- One of three handle bars with which the user pulls a drill press's quill down.
- Datum: the seat face on the hub, square to the bar; the bar leans 29.5 degrees out of the plane square to the feed shaft.
- Inward: a reamed hole of 10.03 mm, 7 mm deep, then an M10 x 1 thread that opens onto the 20 mm feed shaft. The bar's axis meets the shaft's surface 16.1 mm below the datum.
- Outward: a ball knob with an M8 hole 15 mm deep. Its neck's end face belongs at 130 mm, and the hand pulls at 151 mm.
- Load: up to 150 N across the bar at the knob, many times an hour.
- It must not work loose in the hub.
- Touched by hands wet with cutting fluid.
- 15,000 a year, three for each machine.

The hand bends the bar most where it enters the hub: 150 N × 151 mm / 98 mm³ = 231 MPa. Cold-drawn C45 of 10 mm carries that; 8 mm would see 450 MPa. The knob gives way by 150 × 151³ / (3 × 210,000 × 491) = 1.7 mm.

The drawn bar keeps its diameter over the whole shank, so only the ends are turned and threaded. That matters at 15,000 a year. Chrome keeps rust off.

The M10 x 1 thread starts 6.5 mm below the seat. The plain shank fills the reamed mouth and takes the bending there, away from the thread's notches.

The inner end is a cone whose flank slopes 29.5 degrees, like the bar. It lies along the shaft's surface, and tightening the bar against it locks the thread.

At the outer end a shoulder at 130 mm stops the knob. A 9 mm M8 thread follows a 2 mm relief, so the knob screws down fully.

The model, in build123d:

```python
"""Feed bar. A plain shank and M10 x 1 with a cone point for the hub, M8 with a relief for the knob."""

import math
from build123d import *

PLAY = 0.05  # off the shaft, in a running fit
HUB_BORE = 20
BAR_D = 10
BAR_LEAN = 29.5
BAR_L = 130
BAR_THREAD = 11
BAR_SEAT = (24, 87.5)  # radius, and place along the shaft
BAR_POINT = (BAR_SEAT[0] - (HUB_BORE - PLAY) / 2) / math.cos(math.radians(BAR_LEAN))  # tightens on the pinion shaft
BAR_ROOT = BAR_POINT - BAR_D / 2 * math.tan(math.radians(BAR_LEAN))
BAR_RELIEF = (6.3, 2)
Z = Vector(0, 0, 1)


def outline(corners, plane=Plane.XY, grow=0):
    """A closed sketch through corners (u, v) or (u, v, radius), grown all round if asked."""
    points, ends = [Vector(c[0], c[1]) for c in corners], []
    for k, corner in enumerate(corners):
        p = points[k]
        a, b = (points[k - 1] - p).normalized(), (points[(k + 1) % len(points)] - p).normalized()
        if len(corner) == 2:
            ends.append((p, None, p))
        else:
            r, half = corner[2], math.acos(a.dot(b)) / 2
            ends.append((p + a * (r / math.tan(half)), p + (a + b).normalized() * (r / math.sin(half) - r), p + b * (r / math.tan(half))))
    with BuildSketch(plane) as sketch:
        with BuildLine():
            for (start, middle, end), following in zip(ends, ends[1:] + ends[:1]):
                if middle is not None:
                    ThreePointArc(start, middle, end)
                if (following[0] - end).length > 1e-5:
                    Line(end, following[0])
        make_face()
        if grow:
            offset(amount=grow, kind=Kind.INTERSECTION)
    return sketch.sketch


def turned(profile, at=(0, 0, 0), way=Z, mode=Mode.ADD):
    """Revolves a profile of (r, z) or (r, z, radius) about an axis."""
    frame = Plane(origin=at, z_dir=way)
    return revolve(outline(profile, Plane(frame.origin, frame.x_dir, -frame.y_dir)), Axis(at, way), mode=mode)


r, neck, relief, end = BAR_D / 2, BAR_RELIEF[0] / 2, BAR_L + BAR_RELIEF[1], BAR_L + BAR_THREAD
with BuildPart() as bar:
    turned([(0, -BAR_POINT), (r, -BAR_ROOT), (r, BAR_L), (neck, BAR_L), (neck, relief), (4, relief), (4, end - 0.9), (3.1, end), (0, end)])

result = bar.part
```
